A tracked mower's wheel beam sits beside the frame's upright side plate, and this part stiffens the corner between them near the middle wheel. From the plate's face outward, the top of a square tube runs level for 35 mm, and the beam's top continues at the same height for another 112. The tube has 2.5 mm walls and is welded to both plate and beam. 214 mm further back a 4 mm rib crosses the same corner, 109 mm deep where tube and beam meet. In the worst case one wheel takes the whole side's load: 900 N upward, 91 mm from the plate, and 620 N sideways at the ground, 163 mm below this surface. The track's upper run passes about 100 mm overhead. We need 600 a year, for wet and muddy work.

The corner sees 900 × 0.091 + 620 × 0.163 = 183 N m if nothing else helps. A flat triangle set across the beam takes its share of this in its own plane. I cut it by laser from 3 mm S235 and weld it on. No fold is needed.

It reaches 60 mm out, past the tube and 25 onto the beam, so that it ties the beam directly to the plate. It is 50 mm high. After the corner cut, 43 mm of edge meets the plate: 3 × 43² / 6 = 925 mm³, or 198 MPa with the whole load on this one piece. Over the seam between tube and beam it is weaker. It is only 28 mm deep there, 3 × 28² / 6 = 392 mm³, and the moment is 900 × 0.056 + 620 × 0.163 = 151 N m: 386 MPa, far over the yield of 235. So the gusset stiffens the corner but can't carry the worst case alone. Should it give, the tube leads the twist back to the rib, with 183,000 / (2 × 32.5² × 2.5) = 35 MPa of shear in its walls, and the rib sees 151,000 / (4 × 109² / 6) = 19 MPa over the same seam.

The inner corner is cut off by 7 mm to clear the weld between plate and tube. Both tips end in 8 mm flats, because a sharp point would melt away under the torch.

The part in CadQuery (millimetres):

```python
"""Gusset."""

import cadquery as cq

BEAM_T = 3
GUSSET_W = 60
GUSSET_H = 50

result = (
    cq.Workplane("XZ")
    .polyline([(7, 0), (GUSSET_W, 0), (GUSSET_W, 8), (8, GUSSET_H), (0, GUSSET_H), (0, 7)])
    .close()
    .extrude(BEAM_T / 2, both=True)
)
```
